The hollow base of a floor-mounted robot is open underneath. This part closes it against metal dust and coolant; cables hang above it, but nothing rests on it.

Measured from the base's vertical axis:
- The opening is 255 mm across, with a 158 mm wide extension reaching 190 mm to the rear.
- The machined rim round it runs out to 282 mm across, and to 203.5 mm at the rear, where it is 183 mm wide.
- The rim has M5 threads, 10 mm deep: six on a 270 mm circle at ±25°, ±75° and ±125° from the front, and two 197 mm to the rear, 60 mm either side.
- A rubber gasket, 1 mm thick when squeezed, lies between.
- The floor is 12 mm below the rim.
- 1,500 a year.

A flat plate does this job, so I cut it by laser from 3 mm DC01 sheet and powder coat it black. There is no bend and no tool to pay for.

The outline follows the rim: a 280 mm disc with a 180 mm wide tongue to 203 mm at the rear, its outer corners rounded to 9 mm. That covers the gasket land by about 12 mm all round and stays inside the casting's edge.

Eight 5.5 mm holes match the threads. The screws are at most 130 mm apart, and the sheet has to press the gasket between them without ribs, which is why it is not thinner.

Height is no problem. Gasket, sheet and a 2.75 mm button head take 6.8 mm of the 12, so the base can stand on its feet with 5 mm to spare.

CAD program (CadQuery, mm):

```python
"""Bottom cover."""

import math
import cadquery as cq

CLEAR = {3: 3.4, 4: 4.5, 5: 5.5, 6: 6.6, 8: 9, 10: 11, 16: 18}


def polar(radius, angle, centre=(0, 0)):
    return (centre[0] + radius * math.cos(math.radians(angle)), centre[1] + radius * math.sin(math.radians(angle)))


def corner(before, point, after, r):
    """A corner of a polygon as (start, middle, end) of its round."""
    here = cq.Vector(*point)
    back, on = ((cq.Vector(*q) - here).normalized() for q in (before, after))
    half = back.getAngle(on) / 2
    return (here + back * (r / math.tan(half)),
            here + (back + on).normalized() * (r / math.sin(half) - r),
            here + on * (r / math.tan(half)))


DUCT_X, DUCT_HALF = -204, 92  # the cable way under the box
BOTTOM_SCREWS = [*(polar(135, a) for a in (-125, -75, -25, 25, 75, 125)), *((DUCT_X + 7, y) for y in (-60, 60))]
SHEET = 3.04
BOTTOM = [(DUCT_X + 1, -DUCT_HALF + 2), (-107, -DUCT_HALF + 2),
          *(polar(140 / math.cos(math.radians(17.5)), -122.5 + 35 * k) for k in range(8)),
          (-107, DUCT_HALF - 2), (DUCT_X + 1, DUCT_HALF - 2)]

profile = cq.Workplane("XY").moveTo(*BOTTOM[0]).lineTo(*BOTTOM[1])
for k in range(2, 10):
    start, middle, end = corner(BOTTOM[k - 1], BOTTOM[k], BOTTOM[k + 1], 138)
    profile = profile.lineTo(start.x, start.y).threePointArc((middle.x, middle.y), (end.x, end.y))

result = (
    profile.lineTo(*BOTTOM[10]).lineTo(*BOTTOM[11]).close()
    .extrude(SHEET)
    .edges("|Z and <X").fillet(9)
    .faces(">Z").workplane(origin=(0, 0, SHEET))
    .pushPoints(BOTTOM_SCREWS).hole(CLEAR[5])
)
```
